A service robot backs up to a charging dock, whose two sprung pins press on two of these contacts.

- Dock pins: 5 mm across, 52 mm apart, level with the contacts' centres. The robot may stop 10 mm to either side and 5 mm too high or low.
- Current: 5 A at 29.2 V.
- Behind the contact is a flat plastic panel. A brass sleeve, 7 mm outside and 4.3 mm bore, stands in it at the contact's centre and leads the current inward. An M4 screw clamps the two together.
- The panel can have a low rim that follows the contact's outline.
- Room: 12 mm above and below the centre, and at least 10 mm of bare panel between the two contacts.
- Wiped with damp cloths; pins rub on it daily. 240 a year.

A 5 mm pin that lands 10 mm off to the side and 5 mm off in height needs a face of at least 25 x 15 mm. The plate is 36 x 18 mm, which leaves some margin and still keeps 16 mm between the two contacts.

Nothing may stand up in the pins' way, so the M4 screw is countersunk. Its head goes 2.2 mm deep, and that sets the thickness: 3 mm leaves 0.8 mm of metal under it. The back bears straight on the sleeve, so the screw that holds the plate also presses the current path together.

The plate is laser-cut from brass, which conducts well and doesn't rust, and then nickel plated against tarnish and wear. When the robot stops true, the 5 mm pins land on the screws' heads, which are 9 mm across, and not on the plates. So the screws are nickel plated too, and are changed when the nickel wears through to the steel. Being a rectangle, it can't turn inside the panel's rim, so one screw is enough. Its corners have a 2 mm radius.

The part in build123d (millimetres):

```python
"""Dock contact."""

from build123d import *

CONTACT = (36, 18, 3)
LEAD_IN = 0.5
CLEAR = {3: 3.4, 4: 4.5, 5: 5.5, 6: 6.6, 8: 9}
SUNK_HEAD = 2.24  # ISO 10642, times the thread
HIGH = (Align.CENTER, Align.CENTER, Align.MAX)
X = Vector(1, 0, 0)
Z = Vector(0, 0, 1)


def holes(places, d, on=Plane.XY, depth=None):
    """Holes of one size on a plane: through, or so deep below it."""
    with Locations(on), Locations(*places):
        if depth:
            Cylinder(d / 2, depth, align=HIGH, mode=Mode.SUBTRACT)
        else:
            Hole(d / 2)


def sunk(places, m, on):
    """Clearance holes, countersunk for ISO 10642 heads."""
    holes(places, CLEAR[m], on)
    mouths(places, CLEAR[m], on, (SUNK_HEAD * m - CLEAR[m]) / 2)


def mouths(places, d, on, size=LEAD_IN):
    """Lead-in chamfers on bores."""
    with Locations(on), Locations(*places):
        Cone(d / 2, d / 2 + size, size, align=HIGH, mode=Mode.SUBTRACT)


def level(z, way=1):
    """A level plane at height z that looks up or down; x and y keep their names if it looks up."""
    return Plane((0, 0, z), x_dir=X, z_dir=Z * way)


with BuildPart() as contact:
    with BuildSketch():
        RectangleRounded(*CONTACT[:2], 2)
    extrude(amount=CONTACT[2])
    sunk([(0, 0)], 4, level(CONTACT[2]))

result = contact.part
```
